Side wall of a sludge crawler's auger head, one each side, 120 a year. All positions are from the auger's axis.

- A bearing cap enters from outside with a boss of 66 mm, held by four M8 bolts on an 88 mm circle through 12 mm of cap. It must be able to centre itself on the auger.
- The trough behind the auger has an outside radius of 122 mm.
- The front screen's inner face bends 125 mm ahead, 32 mm down. From there it runs to 96 mm ahead, 122 mm up, and to a toe 86 mm ahead, 154 mm down.
- A scraper runs from that toe to the trough, along this wall's lower edge.
- Behind, a folded cover reaches 140 mm back.

A jammed auger pushes with 3.2 kN. Our edge-finishing machine takes 300 mm.

The wall is where trough, screen, scraper and bearing come together, so its outline is drawn from them and laser-cut in one go: 8 mm S235, about 266 x 276 mm, small enough for the edge-finishing machine.

The rear follows the trough's 122 mm radius, then steps out into a heel that carries the folded cover. The front follows the screen's two faces, with a 16 mm radius at the bend. The lower edge runs straight from the toe and meets the trough's curve as a tangent, so the scraper, which fits between the two walls with 0.5 mm of play at each end, lies flush with it.

For the bearing there is a 68 mm hole, 1 mm clear of the boss all round. The cap finds its place on the auger and is then clamped by friction. The four M8 threads are cut straight into the plate, whose 8 mm give a full diameter of thread. Painted after welding.

CAD program (build123d, mm):

```python
"""Head side."""

import math
from build123d import *

CUT = Mode.SUBTRACT
HEAD_SIDE_T = 8
SHELL_R = 122
HEAD_HEEL = [(120, -12), (141, 17), (119, 97), (90, 78)]
CAGE_FOLD, CAGE_LEAN, CAGE_FACES, CAGE_T = (-128, -32), (10.5, 17.5), (170, 129), 3
STRIP_T = 8
CAP_BOLTS = 88
CAP_BOSS = (66, 35)
CAP_TURN = 35


def sin(degrees):
    return math.sin(math.radians(degrees))


def cos(degrees):
    return math.cos(math.radians(degrees))


def tan(degrees):
    return math.tan(math.radians(degrees))


def polar(radius, degrees, about=(0, 0)):
    return about[0] + radius * cos(degrees), about[1] + radius * sin(degrees)


CAGE_WAYS = [polar(1, 90 - CAGE_LEAN[0]), polar(1, CAGE_LEAN[1] - 90)]  # up and down from the fold


def on_cage(face, run, depth=0):
    """The point that far along the upper (0) or lower (1) face from the fold, and that deep behind its outside."""
    (u, v), hand = CAGE_WAYS[face], 1 - 2 * face
    return CAGE_FOLD[0] + u * run + hand * v * depth, CAGE_FOLD[1] + v * run - hand * u * depth


def cage_line(depth, top=CAGE_FACES[0]):
    return [on_cage(0, top, depth), on_cage(0, depth * tan(sum(CAGE_LEAN) / 2), depth), on_cage(1, CAGE_FACES[1], depth)]


CAGE_R = 2 * STRIP_T
TOE = cage_line(CAGE_T)[2]
SOLE = math.degrees(math.atan2(TOE[1], TOE[0]) + math.acos(SHELL_R / math.hypot(*TOE)))  # where the line from the toe touches the shell's circle

fold = cage_line(CAGE_T)[1]
brow = on_cage(0, (SHELL_R - on_cage(0, 0, CAGE_T)[1]) / CAGE_WAYS[0][1], CAGE_T)
with BuildPart() as part:
    with BuildSketch() as outline:
        Circle(SHELL_R)
        with Locations((-SHELL_R * 1.5, 0)):
            Rectangle(2 * SHELL_R, 2 * SHELL_R, mode=CUT)
        Polygon((0, SHELL_R), brow, fold, TOE, polar(SHELL_R, SOLE), *HEAD_HEEL, (0, 0), align=None)
        fillet(outline.vertices().sort_by(Axis.X)[0], CAGE_R)
        Circle(CAP_BOSS[0] / 2 + 1, mode=CUT)  # the cap finds its place on the auger, and is then bolted fast
        with PolarLocations(CAP_BOLTS / 2, 4, CAP_TURN):
            Circle(8 / 2, mode=CUT)
    extrude(amount=HEAD_SIDE_T / 2, both=True)

result = part.part
```
